On top of a robot, a hobby servo swings a light arm. The servo sits in a small block, and this plate is the block's base, to which the servo is bolted. Sizes are in mm from the servo's output axis, x along the servo.

- The servo's case is 40.4 × 20, centred at x −10.1, and passes through the plate.
- Its ears rest on the plate. Their holes lie 49.5 apart along x and 10 across, about the same centre, for M3 bolts.
- Two side pieces stand on the plate, with M3 threads at x ±13.5, y ±13.5.
- A mounting deck lies at y 16.7. Don't stand beyond it. On the other side, 18 is free.
- The servo stalls at 1.3 N m.
- One is needed a year.

The case and the screws leave little metal. With a window of 40.9 × 20.5 mm and an edge at 16.7, each side bar is 6.45 mm wide. The 3.4 mm holes for the side pieces leave only about 1.5 on either side. I therefore use 7075-T6, 3 mm thick, rather than a softer grade.

The stall torque reaches the ears as a couple: 1.3 N m over 49.5 mm is 26 N at each end. That is small, but knocks on the arm come the same way.

The plate is laser-cut, holes included, since a drilling jig wouldn't pay for one a year. It is 33.4 mm wide, flush with the deck, and runs from x −38.5 to 18.5, with a small round bulge at each end. Four more 3.4 mm holes lie at x −25 and −33.

The part in build123d (millimetres):

```python
"""Servo plate."""

import math
from build123d import *

PLATE = 3
CORNER = 3
CLEAR = 3.4
SERVO_L = 40.4
SERVO_W = 20
SERVO_AXIS = 10.1
SERVO_DOWN = 26.7
EAR_STEP = (49.5, 10)
SERVO_MID = SERVO_AXIS - SERVO_L / 2
EAR_HOLES = [(SERVO_MID + a * EAR_STEP[0] / 2, b * EAR_STEP[1] / 2) for a in (-1, 1) for b in (-1, 1)]
BLOCK = 33.4
BLOCK_SCREW = 13.5
BLOCK_X = (-38.5, 18.5)
BLOCK_SPARES = (-25, -33)
BLOCK_HOLES = [(a * BLOCK_SCREW, b * BLOCK_SCREW) for a in (-1, 1) for b in (-1, 1)]
SERVO_PLATE_HOLES = BLOCK_HOLES + [(x, b * BLOCK_SCREW) for x in BLOCK_SPARES for b in (-1, 1)]
SERVO_POST, POST_HOLE_STEP = (30, 20, SERVO_DOWN - PLATE), 22  # a post under the tail of a longer version; this plate has no tail
SERVO_POST_X = EAR_HOLES[0][0] - POST_HOLE_STEP / 2
POST_HOLES = [(a * POST_HOLE_STEP / 2, b * EAR_STEP[1] / 2) for a in (-1, 1) for b in (-1, 1)]


def holes(spots, d):
    with Locations(*spots):
        Circle(d / 2, mode=Mode.SUBTRACT)


def run_of(points, aside=0.0):
    """Lines through the points, with an arc at each one that has a radius; aside shifts the run to its left."""
    spots, edges = [Vector(*p[:2]) for p in points], []
    ways = [(b - a).normalized() for a, b in zip(spots, spots[1:])]
    left = [Vector(-w.Y, w.X) for w in ways]
    here = spots[0] + left[0] * aside
    for k in range(1, len(points) - 1):
        corner = spots[k] + (left[k - 1] + left[k]) * (aside / (1 + left[k - 1].dot(left[k])))
        turn = math.atan2(ways[k - 1].cross(ways[k]).Z, ways[k - 1].dot(ways[k]))
        radius = points[k][2] - math.copysign(1, turn) * aside if len(points[k]) > 2 else 0
        back = radius * abs(math.tan(turn / 2))
        edges.append(Edge.make_line(here, corner - ways[k - 1] * back))
        here = corner + ways[k] * back
        if radius:
            edges.append(Edge.make_tangent_arc(corner - ways[k - 1] * back, ways[k - 1], here))
    return edges + [Edge.make_line(here, spots[-1] + left[-1] * aside)]


def facing_up(edges):
    face = Face(Wire(edges))
    return face if face.normal_at().Z > 0 else -face


def outline(*points):
    """A face from its corners, (x, y) or (x, y, radius)."""
    start = ((points[0][0] + points[-1][0]) / 2, (points[0][1] + points[-1][1]) / 2)
    edges = run_of([start, *points, start])
    return facing_up([Edge.make_line(edges[-1] @ 0, edges[0] @ 1), *edges[1:-1]])


def oblong(xs, ys, radius=0):
    return outline(*[(xs[a], ys[b], radius) for a, b in ((0, 0), (1, 0), (1, 1), (0, 1))])


def servo_window():
    with Locations((SERVO_MID, 0)):
        RectangleRounded(SERVO_L + 0.5, SERVO_W + 0.5, 1, mode=Mode.SUBTRACT)
    holes(EAR_HOLES, CLEAR)


TAIL_HOLES = [(SERVO_POST_X + x, y) for x, y in POST_HOLES[:2]]
tail = False

long, wide, _ = SERVO_POST
with BuildPart() as plate:
    with BuildSketch():
        add(oblong(BLOCK_X, (-BLOCK / 2, BLOCK / 2), CORNER))
        with Locations((BLOCK_X[0] + 2, 0), (BLOCK_X[1] - 3, 0)):
            Circle(4.5)
        if tail:
            add(oblong((SERVO_POST_X - long / 2, 0), (-wide / 2, wide / 2), 1))
            holes(TAIL_HOLES, CLEAR)
        servo_window()
        holes(SERVO_PLATE_HOLES, CLEAR)
    extrude(amount=PLATE)

result = plate.part
```
